The calf section of an adjustable bed is lifted by two arms, and a post under each side passes the lift from arm to section. With the knee hinge's axis as datum, the arm's pivot is 160 mm toward the foot and 88 mm below, on an 8 mm shoulder screw. The section's side tube is 30 mm high, centred on the datum's height, and the post joins its inner face. Between that face and the arm there are 6.6 mm, which must also hold a 1.6 mm washer and 1 mm of play. When a user sits on one corner of the section as it leaves the frame, the pivot pushes with up to 4.6 kN toward the foot and 1.2 kN upward. At two per bed, that makes 8000 a year.

Washer and play leave 4 mm, so the post is a 4 mm plate, stamped from S355 strip. The push toward the foot bends it most where it leaves the tube, 73 mm above the pivot. The plate therefore widens upward, from a 14 mm radius round the pivot to 49 mm at the tube's underside.

The post leans, so the section that counts is the one square to its length: 46 mm, or 1390 mm³, where it leaves the tube. There the moment is about 330 Nm. That gives 238 MPa with the whole load on one post, and half of that when both share it. S235 yields at 235 MPa and would be slightly too weak; S355, at the same 4 mm, keeps a third of its yield in hand. It welds to the tube as readily, but takes about a quarter more force to stamp.

The post laps the tube's inner face by 23 mm and ends 8 mm above its centreline, so there is room for weld along its top and sides. The pivot hole is 8.2 mm and is masked when the section is coated.

The model, in CadQuery:

```python
"""Calf post. It laps the inside of the calf hoop, clear of the frame."""

import math
import cadquery as cq

PLATE = 4  # S355 strip; S235 would yield under the whole load
PIVOT_HOLE = 8.2
LINK_R = 14
POST_TOP, POST_R, POST_LAP, CALF_PIN = 128 + 20j, 28, 8, 160 - 88j


def xz(point):
    return point.real, point.imag


def tapered(a, ra, b, rb):
    """Two circles and the web between their tangents."""
    along = (b - a) / abs(b - a)
    angle = math.acos((ra - rb) / abs(b - a))
    left, right = (along * complex(math.cos(angle), s * math.sin(angle)) for s in (1, -1))
    return (
        cq.Workplane("XY")
        .moveTo(*xz(a + ra * left))
        .lineTo(*xz(b + rb * left))
        .threePointArc(xz(b + rb * along), xz(b + rb * right))
        .lineTo(*xz(a + ra * right))
        .threePointArc(xz(a - ra * along), xz(a + ra * left))
        .close()
    )


above_lap = (
    cq.Workplane("XY")
    .box(4 * POST_R, 2 * POST_R, 2 * PLATE, centered=(True, False, True))
    .translate((POST_TOP.real, POST_LAP, 0))
)

result = (
    tapered(POST_TOP, POST_R, CALF_PIN, LINK_R)
    .moveTo(*xz(CALF_PIN))
    .circle(PIVOT_HOLE / 2)
    .extrude(PLATE / 2, both=True)
    .cut(above_lap)
    .edges("|Z")
    .edges(">Y")
    .fillet(PLATE / 2)
)
```
